A brake pad with 50 mm of stroke is pushed 35 mm out to a pipe wall on two steel rods of 24.85 mm, 24.88 mm with their chrome, and each rod slides in one of these parts, mounted in a 32 mm hole through a 20 mm steel plate. When the brake grips, each rod gets 3.2 kN across it at the wall, 142 mm outside the plate's outer face. Behind the plate an air cylinder's side is 17 mm from the hole's centre, and outside it the pad's holder comes back to 31 mm; wet and dusty, 120 a year.

The rod works as a long lever, so length matters most. A bush that ended flush with the back of the plate, 25 mm long with its collar, would see about 190 MPa at its edge. I let it run on 25 mm behind the plate. Over the full 50 mm the edge pressure falls to about 53 MPa, and that comes while the brake grips, not while the rod slides freely.

Phosphor bronze takes this against chrome and stands dirt. The bush is turned from cored bar. Its outside is 32.07 mm for a press fit, which also leaves 1 mm to the air cylinder's side. The bore is turned to 25.00 mm and closes by about 0.05 mm when pressed, so the chromed rod keeps about 0.07 mm of play.

A collar 38 mm across and 5 mm thick stops it on the plate's outer face, far from the returning holder.

The part in FreeCAD (millimetres):

```python
"""Guide bush."""

import FreeCAD as App
import Part
from FreeCAD import Vector

GUIDE_D = 25
GUIDE_BUSH_D, GUIDE_BUSH_L, GUIDE_BUSH_PRESS, GUIDE_COLLAR_D, GUIDE_COLLAR_T = 32, 45, 0.07, 38, 5


def turned(profile):
    """Revolves a closed outline of (radius, z) about Z."""
    points = [Vector(radius, 0, z) for radius, z in profile]
    face = Part.Face(Part.makePolygon(points + points[:1]))
    return face.revolve(Vector(0, 0, 0), Vector(0, 0, 1), 360)


GUIDE_BUSH_OUTSIDE = [(GUIDE_BUSH_D / 2 - 0.5, -GUIDE_BUSH_L), ((GUIDE_BUSH_D + GUIDE_BUSH_PRESS) / 2, 1.5 - GUIDE_BUSH_L), ((GUIDE_BUSH_D + GUIDE_BUSH_PRESS) / 2, 0), (GUIDE_COLLAR_D / 2, 0),
                      (GUIDE_COLLAR_D / 2, GUIDE_COLLAR_T - 0.5), (GUIDE_COLLAR_D / 2 - 0.5, GUIDE_COLLAR_T)]
GUIDE_BUSH_INSIDE = [(GUIDE_D / 2 + 0.5, -GUIDE_BUSH_L), (GUIDE_D / 2, 0.5 - GUIDE_BUSH_L), (GUIDE_D / 2, GUIDE_COLLAR_T - 0.5), (GUIDE_D / 2 + 0.5, GUIDE_COLLAR_T)]


def make_guide_bush():
    return turned(GUIDE_BUSH_OUTSIDE + GUIDE_BUSH_INSIDE[::-1])


result = make_guide_bush()
Part.show(result)
```
